- Covers a headlamp in the bonnet of a car-styled toy aircraft. It should look dark when off and let white light through when on.
- Datum: centre of the pocket's floor, z up, y to the rear.
- The pocket is 3.36 mm wide and 6.16 mm long at its floor and opens slightly upward. Its rear end is round and its front corners have a radius of about 0.6 mm.
- A 3.06 mm hole in the floor holds a 3 mm LED, whose tip ends 0.2 mm below the floor.
- The bonnet lies about 3 mm above the floor here and falls 19° toward the front.
- It carries no load but must survive knocks against furniture.
- Two go on each aircraft: 100,000 a year.

Smoked polycarbonate hides the LED, passes its light and takes knocks without splintering. The lens is a small solid block, injection moulded.

Its foot measures 3.3 × 6.1 mm, which leaves 0.03 mm each side and centres it in the pocket. The block narrows upward while the pocket widens, so glue has room round the sides. The foot rests on the ledge left round the LED's hole.

The top is a barrel of 2.2 mm radius that falls 19° to the front, in line with the bonnet. That makes the lens about 2.7 mm high in front and 4.8 mm at the rear. The round end and the small front corners keep it from going in back to front.

The part in CadQuery (millimetres):

```python
"""Headlamp lens."""

import math
import cadquery as cq

LAMP_SIZE = (3.4, 6.2)
LAMP_TILT = 19


def slope(angle):
    return math.tan(math.radians(angle))


def lamp_outline(grow):
    return (
        cq.Sketch()
        .rect(LAMP_SIZE[0] + 2 * grow, LAMP_SIZE[1] + 2 * grow)
        .vertices(">Y")
        .fillet(LAMP_SIZE[0] / 2 + grow - 0.1)
        .reset()
        .vertices("<Y")
        .fillet(0.6 + grow)
        .reset()
    )


def lamp_block(foot, top):
    """A headlamp's outline, 6 high, grown by foot below and by top above."""
    return (
        cq.Workplane("XY")
        .placeSketch(
            lamp_outline(foot),
            lamp_outline(top).moved(cq.Location(cq.Vector(0, 0, 6))),
        )
        .loft(ruled=True)
    )


lens_plane = cq.Plane(origin=(0, 0, 1.4), xDir=(1, 0, 0), normal=(0, -1, -slope(LAMP_TILT)))
arch = (
    cq.Workplane(lens_plane)
    .moveTo(-2.2, -5)
    .lineTo(2.2, -5)
    .lineTo(2.2, 0)
    .threePointArc((0, 2.2), (-2.2, 0))
    .close()
    .extrude(6, both=True)
)

result = lamp_block(-0.05, -0.14).intersect(arch)
```
